- This pin ends the base rotation of a robot arm: a nose on the turning shoulder runs against it from either side.
- Datum: top face of the boss on the fixed base.
- Below it: a bore Ø18, 38 deep, with a 6 mm floor and a Ø6.6 hole through that floor on the axis.
- Above it: a bought polyurethane sleeve, bore 18, outside 26, 42 long, standing on the boss. It must not climb off, and the nose must touch only the sleeve.
- The nose strikes about 30 above the datum.
- Load: 2.7 kN at the drive's peak torque, without lasting bend. A runaway at full speed brings 86 J; the pin may then bend, but must not snap, and has to be replaceable.
- Indoors, coolant mist. 150 a year.

Bending at the mouth of the bore decides this pin. The moment is 2.7 kN × 30 mm = 81 N·m, and a Ø18 section has a modulus of 573 mm³, so the stress is 141 MPa. S235 bar over 16 mm thick yields at 225, so it stays straight. In a runaway, mild steel bends and soaks up energy where a hard pin could snap.

It is turned from bar in one piece, 83 mm long: 38 in the bore, 42 through the sleeve and a 3 mm head. The head is Ø23, enough to hold down a sleeve with an 18 bore, yet 1.5 mm inside its outer face, so the nose meets polyurethane first.

The shank is 0.03 under 18 and slides in by hand. An M6 thread 12 deep in its lower end takes a screw through the boss's floor, so a bent pin can be released from below. Zinc plating keeps off rust.

CAD program (FreeCAD, mm):

```python
"""J1 stop."""

import FreeCAD as App
import Part
from FreeCAD import Vector

LEAD_IN = 0.5  # chamfer of bores and spigots
SLIP = 0.03  # play of the pin in its bore
STOP_SOCKET = 38
STOP_D, STOP_SLEEVE_D, STOP_H = 18, 26, 42  # its pin and sleeve

pin_r = (STOP_D - SLIP) / 2
head_r = (STOP_SLEEVE_D - 3) / 2
top = STOP_H + 3

# (r, z) corners, with a chamfer on each standing edge
section = [
    (0, -STOP_SOCKET),
    (0, top),
    (head_r - LEAD_IN, top),
    (head_r, top - LEAD_IN),
    (head_r, STOP_H + LEAD_IN),
    (head_r - LEAD_IN, STOP_H),
    (pin_r, STOP_H),
    (pin_r, -STOP_SOCKET + LEAD_IN),
    (pin_r - LEAD_IN, -STOP_SOCKET),
]
points = [Vector(r, 0, z) for r, z in section]
face = Part.Face(Part.makePolygon(points + points[:1]))
piece = face.revolve(Vector(0, 0, 0), Vector(0, 0, 1), 360)

tap = Part.makeCylinder(3, 12, Vector(0, 0, -STOP_SOCKET))

result = piece.cut(tap)
Part.show(result)
```
